A robot's battery and motor drivers lie in an open tray. Its lid also serves as the floor for control boards, dry cells and a switch box, and must lift off with them. Coordinates (x, y) in mm; x is from the tray's middle.

- Tray: x from -81 to 81, y from -30 to 160; front corners cut by 26 × 18 on the left and 4 × 4 on the right.
- Tray bosses for 2.9 mm screws: (-30, -25), (76, 62), (±76, 121).
- Switch box bosses, same screws: (±68, 150).
- M3 board posts: (-44, -24), (-44, 32), (-75, 32), (-75, -6); also x -40 and 52 at y 45 and 111.
- Four pairs of leads, up to 2.8 thick, rise at x -31.5 and -26.5, at y -14, -1, 12 and 28.
- Load: under 0.6 kg.
- One a year.

Everything the lid carries is light and stands on a flat surface, so a flat sheet does the job. I cut it from 3 mm black ABS on a router, never by laser: that melts ABS and gives off toxic fumes, hydrogen cyanide among them. The sheet insulates, which matters under bare boards, and needs no mould for a single piece.

The outline repeats the tray's, with 3 mm corner radii, so the edges finish flush. Fourteen holes of 3.2 mm serve tray, switch box and posts alike, since that size clears both the 2.9 mm tapping screws and M3 studs.

One slot, 12 × 52 mm, passes all eight leads. Separate holes would force each lead to be threaded before its plug is fitted. The slot's corners have a 3 mm radius.

The part in FreeCAD (millimetres):

```python
"""Tray lid."""

import FreeCAD as App
import Part
from FreeCAD import Vector

TRAY_W = 162
TRAY_Y0 = -30
TRAY_Y1 = 160
WALL = 2
TRAY_BEVEL = (26, 18)
TRAY_CORNER = 4
LID_T = 3
LID_SCREWS = ((-30, -25), (76, 62), (76, 121), (-76, 121))
LID_SLOT_X, LID_SLOT_Y, LID_SLOT_W, LID_SLOT_L = -29, 8, 12, 52
HOOD_SCREWS = ((-68, 150), (68, 150))
POWER_AT = (-69, 4)
POWER_HOLES = ((25, -28), (25, 28), (-6, 28), (-6, -10))
INTERFACE_AT = (-8, 78)
INTERFACE_HOLES = tuple((x, y) for x in (-32, 60) for y in (-33, 33))


def shifted(points, by):
    return [(x + by[0], y + by[1]) for x, y in points]


def round_corners(plate, radius):
    upright = [e for e in plate.Edges if abs(e.CenterOfMass.z - LID_T / 2) < 1e-4]
    return plate.makeFillet(radius, upright)


def tray_outline():
    x, (across, along) = TRAY_W / 2, TRAY_BEVEL
    points = [(across - x, TRAY_Y0), (x - TRAY_CORNER, TRAY_Y0), (x, TRAY_Y0 + TRAY_CORNER), (x, TRAY_Y1), (-x, TRAY_Y1), (-x, TRAY_Y0 + along)]
    return Part.Face(Part.makePolygon([Vector(px, py, 0) for px, py in points + points[:1]]))


POWER_POSTS, INTERFACE_POSTS = shifted(POWER_HOLES, POWER_AT), shifted(INTERFACE_HOLES, INTERFACE_AT)

lid = round_corners(tray_outline().extrude(Vector(0, 0, LID_T)), WALL + 1)

holes = [
    Part.makeCylinder(3.2 / 2, LID_T, Vector(x, y, 0))
    for x, y in (*LID_SCREWS, *HOOD_SCREWS, *POWER_POSTS, *INTERFACE_POSTS)
]
slot = Part.makeBox(LID_SLOT_W, LID_SLOT_L, LID_T, Vector(LID_SLOT_X - LID_SLOT_W / 2, LID_SLOT_Y - LID_SLOT_L / 2, 0))
lid = lid.cut(holes + [round_corners(slot, 3)])

result = lid
Part.show(result)
```
